This link of a heavy robot swings ±75° about a level shoulder axis and carries the forearm on an elbow axis 1050 mm above it; 400 are made a year. From its middle plane, a reducer case bolts on 160 mm to the right (Ø319.9 spigot, 24 M12 screws on a 364 circle, 21.4 kN m at peak), a crank's bearing of 225 × 35 sits 55 to 90 mm to the left and brings in 50 kN, or 127 kN at the drive's peak, and at the elbow two roller bearings, Ø110 × 30, start 167 mm out on each side of a forearm hub 280 wide. It also takes 4 kN m of twist, has nine cables and hoses running up inside, must meet Ø68 buffers 238 mm from the shoulder axis, at −93.5° and 213.5° from forward to up, 2° past each end, and its lower end swings between walls 418 mm apart, with the crank on its left from 97 mm out, whose stop lug sweeps a radius of 260 mm.

Twist decides the shape. A closed box, 332 × 275 with 16 mm walls, has a torsion constant of about 3.7 × 10⁸ mm⁴. Over 500 mm, 4 kN m turns it by 0.08 mrad, or 0.2 mm at a load 2.3 m out. An open channel would be hundreds of times softer.

That means a cored sand casting in ductile iron. Windows in the rear wall and the barrel let the core out, and the harness uses the rear ones.

The lower end is a drum across the arm: on the right a Ø400 flange for the reducer, on the left a bored boss for the crank's bearing. The 24 screws, at 40 kN each, hold 24 × 40 × 0.15 × 0.182 = 26 kN m. Two lugs on the flange meet the buffers. The top is a fork with a 292 mm gap, which leaves 6 mm on each side of the forearm's hub.

The model, in build123d:

```python
"""Lower arm."""

import math
from collections import namedtuple
from functools import cache
from build123d import *

CUT = Mode.SUBTRACT
ON_AXIS = (0, 0)
PITCH = {3: 0.5, 4: 0.7, 5: 0.8, 6: 1, 8: 1.25, 10: 1.5, 12: 1.75, 16: 2, 20: 2.5}
TAP_DRILL = {3: 2.5, 4: 3.3, 5: 4.2, 6: 5, 8: 6.8, 10: 8.5, 12: 10.2, 16: 14, 20: 17.5}
COUNTERBORE = {5: 10, 6: 11, 8: 14, 10: 17, 12: 20, 16: 26, 20: 38}
PRESS, TIGHT = 0.02, 0.08  # interference: of a bearing that shoulders locate (k5 on a shaft, N7 in a hub), and of what only its fit holds
LEAD_IN = 1  # chamfer at the mouth of a milled seat
Hole = namedtuple("Hole", "at along d depth size thread sink reamed", defaults=(0, 0, 0, False))
Seat = namedtuple("Seat", "axis centre level way steps")  # a stepped bore in a face that looks along way: (diameter, depth) from the mouth
Bearing = namedtuple("Bearing", "bore outside width")


def point(axis, u, v, level):
    return {"X": (level, u, v), "Y": (u, level, v), "Z": (u, v, level)}[axis]


def polar(radius, angle, centre=ON_AXIS):
    return centre[0] + radius * math.cos(math.radians(angle)), centre[1] + radius * math.sin(math.radians(angle))


def circle(radius, count, start=0, centre=ON_AXIS):
    return [polar(radius, start + 360 * k / count, centre) for k in range(count)]


def grid(us, vs):
    return [(u, v) for u in us for v in vs]


def rectangle(u0, u1, v0, v1):
    return [(u0, v0), (u1, v0), (u1, v1), (u0, v1)]


def window(centre, wide, high):
    return rectangle(centre[0] - wide / 2, centre[0] + wide / 2, centre[1] - high / 2, centre[1] + high / 2)


def turned_by(points, angle, centre=ON_AXIS):
    return [polar(p[1], angle + 90, polar(p[0], angle, centre)) for p in points]


def tapped(axis, spots, level, way, size, thread, depth=None):
    """Tapped holes in a face that looks along way; blind ones are drilled three pitches deeper."""
    return [Hole(point(axis, *s, level), point(axis, 0, 0, -way), TAP_DRILL[size], depth or thread + math.ceil(3 * PITCH[size]), size, thread) for s in spots]


ARM_LENGTH = 1050
BEARINGS = {
    "6030": Bearing(150, 225, 35), "61820": Bearing(100, 125, 13), "32212": Bearing(60, 110, 30), "6012": Bearing(60, 95, 18),
    "6210": Bearing(50, 90, 20), "6010": Bearing(50, 80, 16), "eye": Bearing(50, 84, 54), "61808": Bearing(40, 52, 7),
    "6204": Bearing(20, 47, 14), "6804": Bearing(20, 32, 7),
}
GRIP_WINDOW = (64, 38)
GRIP_SPOTS = grid((0,), (-28, 28))
HUB_FACE = 160
HUB_PILOT = 320
CASE_SPOTS = circle(182, 24, 7.5)
HUB_D, HUB_BACK, BARREL_D, BARREL_ROOM, BARREL_END, LUG_R = 400, 130, 330, 292, 92, 260
ARM_WALL, ARM_EDGE, ARM_REAR = 16, 22, -74
ARM_SIDE = [(ARM_REAR, 10), (158, 10), (201, 213, 200), (201, 637, 160), (78, ARM_LENGTH), (ARM_REAR, ARM_LENGTH)]
ARM_FRONT = [(-156, 10), (-156, 262, 200), (-166, 365, 200), (-166, 580, 600), (-196, ARM_LENGTH), (196, ARM_LENGTH), (166, 580, 600), (166, 365, 50), (BARREL_END - 3, 268, 50), (BARREL_END - 3, 10)]
ARM_LUGS = [(-8, 38), (106, 128)]  # angles from forward to up
FORK_GAP, ELBOW_BOSS, ELBOW_FACE = 146, 164, {1: 220, -1: 236}
CROTCH = [(-100, 700), (20, 860, 60), (200, 885), (200, 1200), (-100, 1200)]
ABOVE_ROOM = [(-100, 672), (29, 843, 60), (220, 869), (220, 1200), (-100, 1200)]
PRONG_POCKET = [(-52, 800), (5, 880), (84, 891), (66, 955), (-52, 955)]  # the rib ahead of it feeds the crotch from the elbow's boss
BARREL_WINDOW, ARM_EYE, CROTCH_WINDOW = rectangle(-95, 5, -125, -10), (-62, 226), rectangle(-110, -20, 745, 835)  # a core's way out, and ways for the harness
ARM_BOSSES = [(-8, 312), (70, 304), (146, 274), (8, 815), (98, 764), (-40, 726), (46, 674)]
ARM_RECESS, ARM_RECESS_FLOOR, CAP_EAR = rectangle(130, 176, 296, 440), -157, (0, ARM_LENGTH - 92)
ELBOW_AT = (0, ARM_LENGTH)
CAP_SPOTS = circle(72, 4, 25)
ELBOW_BEARING_AT = 167
CRANK_BEARING, CRANK_BEARING_END = BEARINGS["6030"], BARREL_END - 2  # it hands the crank's load to the lower arm
CRANK_BEARING_AT = CRANK_BEARING_END - CRANK_BEARING.width
BARREL_BOSS, BARREL_LEDGE, BARREL_BOSS_END = 260, 210, CRANK_BEARING_AT - 10  # round that bearing: outside, bore behind it, inner end
ARM_SEATS = ([Seat("Y", ON_AXIS, -HUB_FACE, -1, [(HUB_PILOT, 12)]), Seat("Y", ON_AXIS, BARREL_END, 1, [(CRANK_BEARING.outside - PRESS, BARREL_END - CRANK_BEARING_AT), (BARREL_LEDGE, BARREL_END - BARREL_BOSS_END)])]
             + [Seat("Y", ELBOW_AT, s * y, s, [(110 - TIGHT, y - ELBOW_BEARING_AT), (95, y - FORK_GAP)]) for s, y in ELBOW_FACE.items()])
ARM_BOSS_FACE = [(s, 164 if s[1] < 400 else 180 + 6 * (s[1] > 740)) for s in ARM_BOSSES]
ARM_HOLES = (tapped("Y", CASE_SPOTS, -HUB_FACE, -1, 12, 26, 36) + [h for s, y in ELBOW_FACE.items() for h in tapped("Y", turned_by(CAP_SPOTS, 0, ELBOW_AT), s * y, s, 6, 12)]
             + [h for s, y in ARM_BOSS_FACE for h in tapped("Y", [s], -y, -1, 10, 12)] + tapped("X", turned_by(GRIP_SPOTS, 0, ARM_EYE), ARM_REAR, -1, 5, 9))


def plane(axis, level=0, centre=ON_AXIS):
    return Plane(point(axis, *centre, level), point(axis, 1, 0, 0), {"X": (1, 0, 0), "Y": (0, -1, 0), "Z": (0, 0, 1)}[axis])


def outline(points, r=0):
    """A polygon with corners of radius r; a point's third number is a radius of its own."""
    with BuildSketch(mode=Mode.PRIVATE) as sketch:
        Polygon(*[p[:2] for p in points], align=None)
        for p in points:
            if radius := p[2] if len(p) > 2 else r:
                fillet(sketch.vertices().sort_by_distance((*p[:2], 0))[0], radius)
    return sketch.sketch


def prism(axis, points, start, end, r=0, draft=0, edge=0, both=False, inset=0):
    """An outline extruded from start to end, with draft, and its far (or both) edges rounded."""
    way = Vector(point(axis, 0, 0, 1 if end > start else -1))
    with BuildPart(mode=Mode.PRIVATE) as part:
        with BuildSketch(plane(axis, start)):
            add(outline(points, r))
            if inset:
                offset(amount=-inset)
        extrude(amount=abs(end - start), dir=way, taper=draft)
        if edge:
            ends = part.faces().filter_by(Axis((0, 0, 0), way)).sort_by(Axis((0, 0, 0), way))
            fillet([e for f in ([ends[0], ends[-1]] if both else ends[-1:]) for e in f.edges()], edge)
    return part.part


def revolved(axis, centre, points, r=0):
    """(radius, level) points turned about an axis."""
    across, along = Vector(point(axis, 1, 0, 0)), Vector(point(axis, 0, 0, 1))
    with BuildPart(mode=Mode.PRIVATE) as part:
        with BuildSketch(Plane(point(axis, *centre, 0), across, across.cross(along))):
            add(outline(points, r))
        revolve(axis=Axis(point(axis, *centre, 0), along))
    return part.part


def drum(axis, centre, d, start, end, edge=0, draft=0):
    """A cylinder with draft toward its end, and a rounded edge there."""
    return revolved(axis, centre, [(0, start), (d / 2, start), (d / 2 - abs(end - start) * math.tan(math.radians(draft)), end, edge), (0, end)])


def blend(r, shape):
    """Joins a shape to the casting, with a fillet where the two meet."""
    add(shape)
    fillet(edges(Select.NEW), r)


def filled(points):
    return [(0, points[0][1]), *points, (0, points[-1][1])]


def sector(radius, first, last):
    return [ON_AXIS, *[polar(radius, first + (last - first) * k / 4) for k in range(5)]]


def seat_room(seat, stock=0):
    """What a seat takes away; with stock, what its core leaves free."""
    level = lambda depth: seat.level - seat.way * depth
    first = seat.steps[0][0] / 2
    points = [(first - stock, level(-stock))] if stock else [(first + LEAD_IN, level(0)), (first, level(LEAD_IN))]
    for (d, depth), after in zip(seat.steps, [*seat.steps[1:], None]):
        points.append((d / 2 - stock, level(depth - stock * bool(after))))
        if after:
            points.append((after[0] / 2 - stock, level(depth - stock)))
    return revolved(seat.axis, seat.centre, filled(points))


def bore(seats):
    for seat in seats:
        add(seat_room(seat), mode=CUT)


def drill(holes):
    """Threads stand plain at their major diameter."""
    tools = []
    for h in holes:
        wide = [(h.size / 2, 0), (h.size / 2, h.thread)] if h.thread else [(COUNTERBORE[h.size] / 2, 0), (COUNTERBORE[h.size] / 2, h.sink)] if h.sink else []
        start = wide[-1][1] if wide else 0
        narrow = [(h.d / 2, start), (h.d / 2, h.depth)] * (h.depth > start)
        tools.append(Plane(h.at, z_dir=h.along) * hole_room(tuple(wide + narrow)))
    add(tools, mode=CUT)


@cache
def hole_room(points):
    return revolved("Z", ON_AXIS, filled(list(points)))


def arm_body(wall):
    """The lower arm's box, or with a wall the room in it."""
    with BuildPart(mode=Mode.PRIVATE) as part:
        add(prism("Y", ARM_SIDE, -250, 250, inset=wall))
        add(prism("X", ARM_FRONT, -250, 250, inset=wall), mode=Mode.INTERSECT)
        fillet(part.edges().filter_by(lambda e: e.bounding_box().size.Z > 0.1), ARM_EDGE - wall * 0.75)
    return part.part


def hub_flange(side, lugs):
    """The flange that a shoulder reducer is bolted to, with the lugs that meet the stops."""
    with BuildPart(mode=Mode.PRIVATE) as part:
        for first, last in lugs:
            add(prism("Y", sector(1.2 * LUG_R, first, last), side * (HUB_BACK + 2), side * (HUB_FACE - 2)))
        add(drum("Y", ON_AXIS, 2 * LUG_R, side * HUB_FACE, side * HUB_BACK), mode=Mode.INTERSECT)
        add(drum("Y", ON_AXIS, HUB_D, side * HUB_FACE, side * HUB_BACK, edge=5))
    return part.part


def lower_arm_casting():
    with BuildPart(mode=Mode.PRIVATE) as room:
        add(arm_body(ARM_WALL))
        add(prism("Y", ABOVE_ROOM, -250, 250), mode=CUT)
        add(drum("Y", ON_AXIS, BARREL_D - 2, -250, 250), mode=CUT)
        add(prism("Y", ARM_RECESS, ARM_RECESS_FLOOR + ARM_WALL - 2, -250, r=8, inset=-20), mode=CUT)
    with BuildPart() as part:
        add(arm_body(0))
        add(hub_flange(-1, ARM_LUGS))
        blend(10, revolved("Y", ON_AXIS, filled([(BARREL_D / 2 + 8, -HUB_BACK - 1), (BARREL_D / 2, 10 - HUB_BACK), (BARREL_D / 2, BARREL_END - 2, 10),
                                                 (BARREL_BOSS / 2 + 2, BARREL_END - 2), (BARREL_BOSS / 2, BARREL_END)])))
        for side, face in ELBOW_FACE.items():
            blend(2.5, drum("Y", ELBOW_AT, ELBOW_BOSS, side * FORK_GAP, side * face))
        add(drum("Y", CAP_EAR, 30, 170, ELBOW_FACE[1]))
        for spot, face in ARM_BOSS_FACE:
            blend(2.5, drum("Y", spot, 42, 19 - face, -face, edge=2))
        add(prism("Y", ARM_RECESS, -170, ARM_RECESS_FLOOR, r=8, draft=15), mode=CUT)
        add(prism("Y", CROTCH, -FORK_GAP, FORK_GAP, edge=18, both=True), mode=CUT)
        add(prism("Y", PRONG_POCKET, -168, 168, r=14), mode=CUT)
        add(room.part, mode=CUT)
        add(revolved("Y", ON_AXIS, filled([(BARREL_ROOM / 2, -HUB_FACE), (BARREL_ROOM / 2, BARREL_END - 22, 10), (BARREL_BOSS / 2 + 2, BARREL_END - 22), (BARREL_BOSS / 2 - 4, BARREL_BOSS_END)])), mode=CUT)
        add(prism("X", BARREL_WINDOW, 60, 200, r=14), mode=CUT)
        add(prism("X", window(ARM_EYE, *GRIP_WINDOW), ARM_REAR - 10, ARM_REAR + 30, r=8), mode=CUT)
        add(prism("X", CROTCH_WINDOW, ARM_REAR - 10, 40, r=24), mode=CUT)
    return part.part


casting = lower_arm_casting()
seats = ARM_SEATS
holes = ARM_HOLES

with BuildPart() as part:
    add(casting)
    bore(seats)
    drill(holes)

result = part.part
```
